Round the grinder's wafer spinner hangs a clear acrylic splash tube, 250 mm outside and 242 mm inside. An air cylinder lifts it by 50 mm while a wafer spins. Your part joins the tube to the cylinder's rod and keeps spray from climbing over the top.

Take the tube's axis and top edge as datum. The rod stands 170 mm to the left. Its end is level with the tube's edge and has an M6 thread; flats inside the cylinder keep it from turning. A wafer 200 mm across has to pass down through the middle.

With the tube lowered, the rim of a fixed bowl, 270 mm across, is 5 mm below the datum, and the wafer lies 17 mm above it.

The cylinder has a 20 mm bore. At 0.6 MPa it pushes with π / 4 x 20² x 0.6 = 188 N, all of which arrives if the tube jams. The ring gets wet with deionised water. 120 a year.

Tube edge and rod end are level, so one flat piece can lie on both. I cut it by laser from 5 mm 6061-T6 and anodise it against the water.

The ring is 250 mm outside, like the tube, which is glued to its underside. The opening is 220 mm. It passes the wafer with 10 mm to spare all round and leaves a lip 11 mm inside the tube's bore, which turns back water that runs up the wall.

A lug 36 mm wide reaches out to the rod, with a 6.6 mm hole for its screw. Being flat underneath, it passes 5 mm over the bowl's rim.

If the tube jams, the lug bends where it meets the ring, 45 mm from the rod. That is 188 x 45 = 8460 N mm on 36 x 5² / 6 = 150 mm³, or 56 MPa, far below the alloy's yield. The top is 12 mm under the wafer when lowered.

CAD program (CadQuery, mm):

```python
"""Guard ring."""

import cadquery as cq

CLEAR = {3: 3.4, 4: 4.5, 5: 5.5, 6: 6.6, 8: 9, 10: 11, 12: 13.5, 16: 17.5}  # clearance holes
GUARD_D = 250  # outside, like the splash tube under it
GUARD_ROD = -170
GUARD_RING_T = 5
GUARD_MOUTH = 220
GUARD_LUG_W = 36

result = (
    cq.Workplane("XY")
    .circle(GUARD_D / 2)
    .extrude(GUARD_RING_T)
    .pushPoints([(GUARD_ROD / 2, 0)])
    .slot2D(abs(GUARD_ROD) + GUARD_LUG_W, GUARD_LUG_W)
    .extrude(GUARD_RING_T)
    .pushPoints([(0, 0)])
    .circle(GUARD_MOUTH / 2)
    .cutBlind(GUARD_RING_T)
    .pushPoints([(GUARD_ROD, 0)])
    .circle(CLEAR[6] / 2)
    .cutBlind(GUARD_RING_T)
)
```
